Inside a prosthetic palm, three screws with washers clamp a hook-and-loop strap over the back of the wearer's hand. Their heads would press through the soft foam lining that goes on top. This layer has to prevent that.

- Strap: 38 mm wide and 1.5 mm thick; across the hand its inside is nearly flat for 18 mm each side of the centre, slopes down at 45°, then runs down upright sides 58.6 mm apart
- Washers: 9 mm across. One is on the centreline, 30.8 mm from the strap's rear edge; the other two are on the middle of the slopes, 7.2 mm from that edge
- Screw heads stand 1.2 mm above the strap's surface
- The foam lining is stuck on afterwards and must lie smooth
- Every extra millimetre takes room from the hand
- Warm, damp skin close by; 40 a year

What keeps the heads off the hand is firm material around them that is higher than they are. Felt 1.5 mm thick stands 0.3 mm above the 1.2 mm heads; it is firmer than foam, and costs the hand little room.

I cut it flat by laser as one strip, as wide as the strap, and it bends into the strap's shape as it is stuck down. It reaches 17 mm below the crest of the strap's outer face, so it covers both slopes and the start of the upright sides, and the outer screws have felt all round them.

Three holes of 9.6 mm leave 0.3 mm round each washer. That is enough to place the strip by hand over fitted screws. The foam above has to bridge the whole 9.6 mm, and under the hand's pressure it can dip the 0.3 mm and touch a head; the felt round the head stands higher, so it still takes the load first.

The model, in CadQuery:

```python
"""Relief pad. Firm self-adhesive felt round the washers; it stands higher than the screw heads.

Drawn as bent into the strap: x runs forward from the strap's rear edge, y = 0 is the centreline,
and z = 0 is the outer face of the strap's crest, 1.5 mm above the felt.
"""

from math import radians, tan
import cadquery as cq

STRAP_W = 38
STRAP_T = 1.5
STRAP_R = 9
STRAP_SHOULDER, STRAP_HALF, STRAP_DEPTH, PALM_LINER_DEPTH = 18.5, 30.8, 28, 17
STRAP_SCREW_X = (7.2, 30.8)
FELT_T, FELT_HOLE_D = 1.5, 9.6
STRAP_SEATS = [cq.Plane((STRAP_SCREW_X[1], 0, 0), (1, 0, 0), (0, 0, 1))] + [
    cq.Plane((STRAP_SCREW_X[0], side * (STRAP_SHOULDER + STRAP_HALF) / 2, (STRAP_SHOULDER - STRAP_HALF) / 2), (1, 0, 0), (0, side, 1))
    for side in (-1, 1)]


def strap_loop(inset):
    """The outline of the closed palm strap, moved in by inset."""
    slant = inset * tan(radians(22.5))
    half = [(STRAP_HALF - inset, inset - STRAP_DEPTH), (STRAP_HALF - inset, STRAP_SHOULDER - STRAP_HALF - slant), (STRAP_SHOULDER - slant, -inset)]
    points = half + [(-y, z) for y, z in half[::-1]]
    return cq.Sketch().polygon(points + points[:1]).vertices().fillet(STRAP_R - inset)


def palm_lining(inset, thickness):
    """A layer inside the strap's upper half."""
    outer = cq.Workplane("YZ").placeSketch(strap_loop(inset)).extrude(STRAP_W)
    inner = cq.Workplane("YZ").placeSketch(strap_loop(inset + thickness)).extrude(STRAP_W)
    upper = cq.Workplane("XY").box(STRAP_W, 2 * STRAP_HALF, 2 * PALM_LINER_DEPTH, centered=(False, True, True))
    return outer.cut(inner).intersect(upper)


pad = palm_lining(STRAP_T, FELT_T)
for seat in STRAP_SEATS:
    pad = pad.cut(cq.Workplane(seat).circle(FELT_HOLE_D / 2).extrude(-(STRAP_T + FELT_T + 1)))

result = pad
```
